Datum: centre plane x = 0; column middle y = 0, front negative; column tops z = 0, measured along the columns.
- Encloses the lower half of the crossbar that joins a delivery robot's two columns and carries its head.
- Columns: inner faces at x ±212, 72 mm wide there and 93 mm at x ±243.
- Steel beam inside: underside at z 22, flanges at y ±31 that reach down to z 5 as far as x ±204, with 4.4 mm holes at x ±185, y ±15; its legs go down inside the columns from x ±218, y ±29.
- Column covers: inner faces at x ±243.5, beyond this part's ends; from z 2 up they curl inward on a 22 mm radius to meet the slope of the cap's underside.
- Cap above: underside at z 77, falling at 29 degrees beyond x ±134; pilot bosses over those holes. Its front apron ends at z -11 in the middle and rises steeply beyond x ±88.
- Head: flat back at y -50 for z 0, leaning 7.5 degrees rearward.
- Two 5 mm cables run at z 9.
- Load: a 100 N hand pull.
- Seated guests see it from below; the back needs a place for a badge.
- 3,000 a year.

The beam carries the head, so this part only has to look clean from below, leave room for cables and survive a hand. I make it an open trough in PC-ABS, injection moulded, with 2.5 mm walls.

The floor drops 15 mm below the column tops at the front middle and comes level with them toward the ends, which rest on the columns. A 14 mm round leads into each column and is cored out from inside, so it doesn't sink. Slots in the ends let the beam's legs through.

Four hollow posts rise to the beam's underside at z 22. Screws enter from below, sink their heads into 10 mm bores and pass through the beam into the cap, so one set holds both covers. A 100 N pull is 25 N a screw if all four share it. Down on the back edge beside one pair, 47 mm from the middle, it can lever 100 × (47 + 15) / 30 = 207 N onto one screw, leaving out what the columns bear. Under a 7.4 mm head that shears the 2.5 mm seat at 3.6 MPa, and PC-ABS takes over 20.

The front edge stands 4 mm up behind the cap's apron and follows its curve. On the back, a field sunk up to 0.9 mm takes the badge.

The part in build123d (millimetres):

```python
"""Yoke shell: the crossbar's lower half. x and y are the brief's; z is 836 at the column tops, so the brief's z is this z less 836."""

import functools
import math
from build123d import *

WALL = 3
THIN_WALL = 2.5
HALF_W = 246.5
DECK_Z = 245
ROOT_R = 0.8
SHUT_OFF = 4  # lean of the edges along which a mould's halves shut on each other
PLATE_T = 3
LEAN, COLUMN_Y = 7.5, -4
COLUMN = Pos(0, COLUMN_Y, DECK_Z) * Rot(-LEAN, 0, 0)
COLUMN_X0, COLUMN_X1, COLUMN_IN, COLUMN_OUT, COVER_HALF = 212, 243, 36, 46.5, 47.5
COLUMN_Z1 = 836
SHOULDER_Z, PEAK_X, YOKE_TOP, BELLY_Z, BLEND_R = 853, 135, 916, (821, 829), 14
LIP = [(58, 825), (88, 833), (108, 872), (PEAK_X + 10, 932)]  # edge of the apron round the head: x, z
BADGE, BADGE_DEPTH = [(80, 872), (68, 901)], 0.9  # sunk field on the yoke's back, which runs out downward: half width, z
BEAM_TOP = 861
YOKE_SCREWS = [(s * 185, e * 15) for s in (1, -1) for e in (-1, 1)]
HEAD_TILT = 15
HEAD = Pos(0, 27, 1222.5) * Rot(-HEAD_TILT, 0, 0)
HEAD_ON_YOKE = COLUMN.inverse() * HEAD
HEAD_BACK = 64


def tan(degrees):
    return math.tan(math.radians(degrees))


def rounded(*corners):
    """A face from corners (x, y) or (x, y, radius)."""
    points, runs = [Vector(c[0], c[1]) for c in corners], []
    for k, (corner, p) in enumerate(zip(corners, points)):
        a, b = (points[k - 1] - p).normalized(), (points[(k + 1) % len(points)] - p).normalized()
        half, r = math.radians(a.get_angle(b)) / 2, corner[2] if len(corner) > 2 else 0
        runs.append([p + a * (r / math.tan(half)), p + (a + b).normalized() * (r / math.sin(half) - r), p + b * (r / math.tan(half))] if r else [p])
    edges = []
    for run, following in zip(runs, runs[1:] + runs[:1]):
        edges += [Edge.make_three_point_arc(*run)] if len(run) > 1 else []
        edges += [Edge.make_line(run[-1], following[0])] if (run[-1] - following[0]).length > 1e-6 else []
    face = Face(Wire(edges))
    return face if face.normal_at().Z > 0 else -face


def both_sides(*corners):
    """A face that is symmetric about x = 0, from the corners of its +x half."""
    return rounded(*corners, *[(-c[0], *c[1:]) for c in reversed(corners)])


def oblong(w, h, r=0, x=0, y=0):
    return rounded(*[(x + a * w / 2, y + b * h / 2, r) for a, b in ((1, -1), (1, 1), (-1, 1), (-1, -1))])


def along_x(face, x0, x1):
    """The face, read as (y, z), extruded from x0 to x1."""
    return Solid.extrude(Plane.YZ.offset(x0) * face, (x1 - x0, 0, 0))


def along_y(face, y0, y1):
    """The face, read as (x, z), extruded from y0 to y1."""
    return Solid.extrude(Plane.XZ.offset(-y0) * face, (0, y1 - y0, 0))


def tapered(plane, *levels):
    """A drafted body through (face, height above the plane)."""
    return Solid.make_loft([(plane.offset(h) * face).outer_wire() for face, h in levels], ruled=True)


def block(x0, x1, y0, y1, z0, z1):
    return Solid.make_box(abs(x1 - x0), abs(y1 - y0), abs(z1 - z0), Plane((min(x0, x1), min(y0, y1), min(z0, z1))))


def peg(start, end, d, d_end=None):
    """A cylinder or drafted pin between two points."""
    way = Vector(end) - Vector(start)
    plane = Plane(start, z_dir=way)
    return Solid.make_cone(d / 2, d_end / 2, way.length, plane) if d_end else Solid.make_cylinder(d / 2, way.length, plane)


def eased(knots, at, span=10):
    """The value at a place on a line of knots whose corners are blended over span each way."""
    def straight(u):
        u = min(max(u, knots[0][0]), knots[-1][0])
        (a, p), (b, q) = next(pair for pair in zip(knots, knots[1:]) if u <= pair[1][0])
        return p + (q - p) * (u - a) / (b - a)
    return sum(straight(at + span * k / 10) for k in range(-10, 11)) / 21


def inside_corners(part, axis=None, *levels):
    """The sharp inside edges of a part: all, or those that lie at these levels along an axis."""
    beside, found = {}, []
    for face in part.faces():
        for edge in face.edges():
            if not axis or any(all(abs((edge @ u).dot(axis.direction) - level) < 0.01 for u in (0, 0.3, 0.6)) for level in levels):
                if edge in beside and face.normal_at(edge @ 0.5).cross(edge % 0.5).dot(beside[edge].normal_at(edge @ 0.5)) > 0.4:
                    found.append(edge)
                beside[edge] = face
    return found


FLANK = math.degrees(math.atan2(COLUMN_OUT - COLUMN_IN, COLUMN_X1 - COLUMN_X0))
SHOULDER_ANGLE = math.atan2(YOKE_TOP - SHOULDER_Z, HALF_W - PEAK_X)
SHOULDER_R = 25


def arch(inset, z0=-10):
    """The frame's outline seen along the column's y, moved in by inset, as a solid."""
    shoulder, peak = math.tan(math.pi / 4 - SHOULDER_ANGLE / 2), math.tan(SHOULDER_ANGLE / 2)
    return along_y(both_sides((HALF_W - inset, z0), (HALF_W - inset, SHOULDER_Z - inset * shoulder, SHOULDER_R - inset), (PEAK_X - inset * peak, YOKE_TOP - inset, 20 - inset)), -200, 200)


def behind_head(back, z):
    """y on the yoke, at its height z, of the plane that lies back behind the head's glass."""
    p = (HEAD_ON_YOKE * Pos(0, back, 0)).position
    return p.Y + (z - p.Z) * tan(HEAD_TILT - LEAN)


APRON = HEAD_BACK + 0.3


def yoke_row(x):
    """The yoke's section at x: (y, z) of its front top, front bottom, rear bottom and rear top edge."""
    u = abs(x)
    flare = max(u - COLUMN_X0, 0) * tan(FLANK)
    low_front, low_rear = (eased([(100, z), (150, COLUMN_Z1)], u, 14) for z in BELLY_Z)
    top = YOKE_TOP - max(u - PEAK_X, 0) * math.tan(SHOULDER_ANGLE)
    peak = behind_head(APRON + THIN_WALL + 0.3, YOKE_TOP)
    lip = min(eased(LIP, u, 9) + 4, YOKE_TOP) if u < PEAK_X else top
    front = behind_head(APRON + THIN_WALL + 0.3, lip) if u < PEAK_X else peak - (COVER_HALF - 0.3 + peak) * min((u - PEAK_X) / (COLUMN_X0 - PEAK_X), 1)
    return ((front, lip), (-eased([(55, 46), (90, 42), (120, COLUMN_IN - 1), (150, COLUMN_IN - 1), (190, COLUMN_IN)], u) - flare, low_front),
            (eased([(90, 44), (150, COLUMN_IN)], u, 14) + flare, low_rear), (eased([(105, 53), (165, COVER_HALF - 0.3)], u, 14), top))


def yoke_loft(section):
    """A body through the yoke's sections: the middle, the shoulders and the ends."""
    run = lambda a, b, n: Solid.make_loft([(Plane.YZ.offset(x) * section(x)).outer_wire() for x in (a + (b - a) * k / n for k in range(n + 1))])
    half = [run(PEAK_X, COLUMN_X0, 7), run(COLUMN_X0, COLUMN_X1, 1)]
    return run(-PEAK_X, PEAK_X, 26).fuse(*half, *[h.mirror(Plane.YZ) for h in half])


def yoke_trough(x):
    (ay, az), (by, bz), (cy, cz), (dy, dz) = yoke_row(x)
    t = THIN_WALL
    return rounded((ay, az), (by, bz, 3), (cy, cz, 3), (dy, dz), (dy - t, dz), (cy - t, cz + t, 1), (by + t, bz + t, 1), (ay + t, az))


def yoke_blend():
    """The round between the yoke's underside and the left column."""
    x, z, tip = COLUMN_X0, COLUMN_Z1 + 0.3, COLUMN_Z1 - BLEND_R
    side = rounded((x - BLEND_R - 4, z + 1), (x - BLEND_R - 4, z), (x - 1.4, z, BLEND_R), (x - 1.2, tip), (x - 0.3, tip), (x - 0.1, z + 1))
    return along_y(side, -40, 40) & tapered(Plane.XY, (oblong(600, 2 * COLUMN_IN - 9), tip - 1), (oblong(600, 2 * COLUMN_IN - 7), z + 2))


def blend_rooms(grow=0):
    """What is cored out of the two rounds from inside."""
    x, top, low = COLUMN_X0 - THIN_WALL + grow, COLUMN_Z1 + 4, COLUMN_Z1 - 2 - grow
    side = rounded((x - 11 - 2 * grow, top), (x - 1.2 - grow, low), (x - 0.2, low), (x, top))
    room = along_y(side, -40, 40) & tapered(Plane.XY, (oblong(600, 56 + 2 * grow), low - 1), (oblong(600, 57 + 2 * grow), top + 1))
    return [room, room.mirror(Plane.YZ)]


def badge_field():
    (_, z0), (_, z1) = BADGE
    _, _, (cy, cz), (dy, dz) = yoke_row(0)
    skin = lambda z: cy + (dy - cy) * (z - cz) / (dz - cz)
    floor = lambda z: skin(z) - BADGE_DEPTH * (z - z0) / (z1 - z0)
    (x0, _), (x1, _) = BADGE
    outline = both_sides((x0 + 4 * (x0 - x1) / (z1 - z0), z0 - 4), (x1, z1, 5))
    return along_y(outline, 40, 70) & along_x(rounded((floor(z0 - 5), z0 - 5), (70, z0 - 5), (70, z1 + 1), (floor(z1 + 1), z1 + 1)), -100, 100)


def yoke_ends(inset=0):
    """All that lies between the shell's two leaning end faces, moved in by inset."""
    return along_y(both_sides(*[(COLUMN_X1 - 0.1 - inset - (z - COLUMN_Z1) * tan(SHUT_OFF), z) for z in (600, 950)]), -200, 200)


@functools.cache
def make_yoke_shell():
    seat = BEAM_TOP - PLATE_T
    with BuildPart() as yoke:
        add(yoke_loft(yoke_trough))
        add(arch(WALL + 0.3, 800) & yoke_ends(), mode=Mode.INTERSECT)
        add([yoke_blend(), yoke_blend().mirror(Plane.YZ)])
        add(blend_rooms(), mode=Mode.SUBTRACT)
        add(badge_field(), mode=Mode.SUBTRACT)
        add([peg((x, y, COLUMN_Z1 + 1), (x, y, seat), 14.4, 13.4) for x, y in YOKE_SCREWS])
        fillet([edge for edge in inside_corners(yoke.part) if any(math.dist(p, (edge.center().X, edge.center().Y)) < 8 for p in YOKE_SCREWS)], ROOT_R)
        add([peg((x, y, COLUMN_Z1 - 1), (x, y, seat - THIN_WALL), 10, 9) + peg((x, y, seat - 4), (x, y, seat + 1), 4.4) for x, y in YOKE_SCREWS], mode=Mode.SUBTRACT)
        add([block(s * (COLUMN_X0 + 4), s * 250, -31, 31, COLUMN_Z1 - 1, COLUMN_Z1 + 4) for s in (1, -1)], mode=Mode.SUBTRACT)  # for the beam's legs
    return yoke.part


result = make_yoke_shell()
```
